The body is the lower frame of a left prosthetic hand and houses its motor and driver board. Datum: middle wrist contact; x to the palm, y to the little finger, z to the fingertips (mm).

- Wrist block under z = 16: M2 screws at x ±4.5, y ±11; 2 mm dowels at y ±11.5. Wires pass at (0, 4) in an 8 mm bush.
- Motor plate on z = 68, at y -23.5: M2.5 at x -9 and -1.5, 2 mm dowels at x -13.3 and 2.8.
- Motor, 22 mm across, hangs at (-1.8, -6.7) down to z 23.7.
- Board, 18 × 40, enters from the palm beside it.
- Near plate on y = -27: M5 at (x -2.5, z 34.5), M3 at (-8, 54.5), 2 mm dowels at (-11, 27) and (-5, 63).
- Far plate on y = 20: M3 at x -10 and 6, z 19.5.
- Palm cover on x = 10.4: M3 at y ±7.5, z 19.5.
- Load: 3.3 N m at the foot.
- 200 a year.

Everything here hangs on flat faces and small threads, so I mill the body from a block of aluminium 6061-T6 and anodise it. At 200 a year a casting tool would not pay.

The bay is open to the palm, the far side and the top, so a cutter reaches all of it from the palm, and its one closed corner has a 5.5 mm radius. Far plate, cover and motor plate close it. The back wall is 2 mm, which leaves the motor 1.2 mm of air.

Metal stays where the threads are. The near wall is 7 mm thick and takes the M5, the M3 and the screws and dowels of the motor plate. The floor is 6.5 mm: M2 threads run right through it, and the M3 holes enter it from the side with 1.5 mm above and 2 mm below. The 3.3 N m at the foot pulls on two M2 screws across 9 mm, so each sees about 180 N.

Above the foot, the outer 5 mm of the near wall is stepped back to x = 5.5.

CAD program (CadQuery, mm):

```python
"""Left body."""

import cadquery as cq

PITCH = {2: 0.4, 2.5: 0.45, 3: 0.5, 4: 0.7, 5: 0.8, 9: 0.75}  # ISO metric coarse, and a fine M9
WIRE_BUSH = (6, 8, 8, 12, 1)
DOWEL_D = 2
DOWEL_HOLE = 4
COVER_THREAD = 4.8
SHORT_THREAD = 5.5
FAR_THREAD = 5.8
LEAD_IN = 0.3
NEAR_Y = -27
FAR_Y = 20
COLLAR_SCREW = (-2.5, 34.5)
PLATE_SCREW = (-8, 54.5)
NEAR_DOWELS = [(-11, 27), (-5, 63)]
BACK_X = -16
FRONT_X = 10.4
WALL = 2
BODY_Z = 16
FLOOR_Z = 22.5
MOTOR_Z = 68
BAY_Y, BAY_R, RECESS_R, PAD_X, FOOT_Z = -20, 5.5, 3.5, 5.5, 19.5
WIRE_HOLE = (0, 4)
COVER_Y = BAY_Y - WALL
COVER_FOOT_SCREWS = [(-7.5, FOOT_Z), (7.5, FOOT_Z)]
FAR_FOOT_SCREWS = [(-10, FOOT_Z), (6, FOOT_Z)]
PAD_SCREWS, PAD_DOWELS = [(-9, -23.5), (-1.5, -23.5)], [(-13.3, -23.5), (2.8, -23.5)]  # x, y
WRIST_SCREWS = [(x, y) for x in (-4.5, 4.5) for y in (-11, 11)]
WRIST_DOWELS = [(0, -11.5), (0, 11.5)]


def core(size):
    """Tap drill of a coarse thread."""
    return round(size - PITCH[size], 2)


def pilot(size, depth):
    """Depth of the tap drill under a blind thread."""
    return round(depth + 2.5 * PITCH[size], 1)


def tapped(size, depth):
    """The room of a blind tapped hole, from z = 0 down."""
    r, core_r, bottom = size / 2, core(size) / 2, pilot(size, depth)
    profile = [(0, 0), (r, 0), (r, -depth), (core_r, -depth), (core_r, -bottom), (0, -bottom)]
    return cq.Workplane("XZ").polyline(profile).close().revolve(360, (0, 0), (0, 1)).val()


def seat(d, depth):
    """The room of a reamed or bored hole with its lead-in, from z = 0 down."""
    r = d / 2
    profile = [(0, 0), (r + LEAD_IN, 0), (r, -LEAD_IN), (r, -depth), (0, -depth)]
    return cq.Workplane("XZ").polyline(profile).close().revolve(360, (0, 0), (0, 1)).val()


def on_face(face, spots, hole):
    """The hole's room at each spot of a workplane that looks out of the body."""
    return face.pushPoints(spots).eachpoint(lambda loc: hole.moved(loc), True)


near = cq.Workplane("XZ", origin=(0, NEAR_Y, 0))
far = cq.Workplane("ZX", origin=(0, FAR_Y, 0))  # local z, x
front = cq.Workplane("YZ", origin=(FRONT_X, 0, 0))
top = cq.Workplane("XY", origin=(0, 0, MOTOR_Z))
bottom = cq.Workplane("YX", origin=(0, 0, BODY_Z))  # local y, x

body = cq.Workplane("XY", origin=(BACK_X, NEAR_Y, BODY_Z)).box(
    FRONT_X - BACK_X, FAR_Y - NEAR_Y, MOTOR_Z - BODY_Z, centered=False
)

bay = (
    cq.Workplane("YZ", origin=(BACK_X + WALL, 0, 0))
    .moveTo(FAR_Y, FLOOR_Z)
    .lineTo(BAY_Y + BAY_R, FLOOR_Z)
    .tangentArcPoint((BAY_Y, FLOOR_Z + BAY_R), relative=False)
    .lineTo(BAY_Y, MOTOR_Z)
    .lineTo(FAR_Y, MOTOR_Z)
    .close()
    .extrude(FRONT_X - BACK_X - WALL)
)
recess = (
    cq.Workplane("YZ", origin=(PAD_X, 0, 0))
    .moveTo(NEAR_Y, FOOT_Z)
    .lineTo(COVER_Y - RECESS_R, FOOT_Z)
    .tangentArcPoint((COVER_Y, FOOT_Z + RECESS_R), relative=False)
    .lineTo(COVER_Y, MOTOR_Z)
    .lineTo(NEAR_Y, MOTOR_Z)
    .close()
    .extrude(FRONT_X - PAD_X)
)
body = body.cut(bay).cut(recess)

for size, spot in ((5, COLLAR_SCREW), (3, PLATE_SCREW)):
    body = body.cut(near.pushPoints([spot]).circle(size / 2).extrude(NEAR_Y - BAY_Y))

body = body.cut(on_face(front, COVER_FOOT_SCREWS, tapped(3, COVER_THREAD)))
body = body.cut(on_face(far, [(z, x) for x, z in FAR_FOOT_SCREWS], tapped(3, FAR_THREAD)))
body = body.cut(on_face(top, PAD_SCREWS, tapped(2.5, SHORT_THREAD)))

dowel = seat(DOWEL_D, DOWEL_HOLE)
body = body.cut(on_face(top, PAD_DOWELS, dowel))
body = body.cut(on_face(near, NEAR_DOWELS, dowel))
body = body.cut(on_face(bottom, [(y, x) for x, y in WRIST_DOWELS], dowel))

for d, spots in ((2, WRIST_SCREWS), (WIRE_BUSH[1], [WIRE_HOLE])):
    holes = bottom.pushPoints([(y, x) for x, y in spots]).circle(d / 2).extrude(BODY_Z - FLOOR_Z)
    body = body.cut(holes)

result = body
```
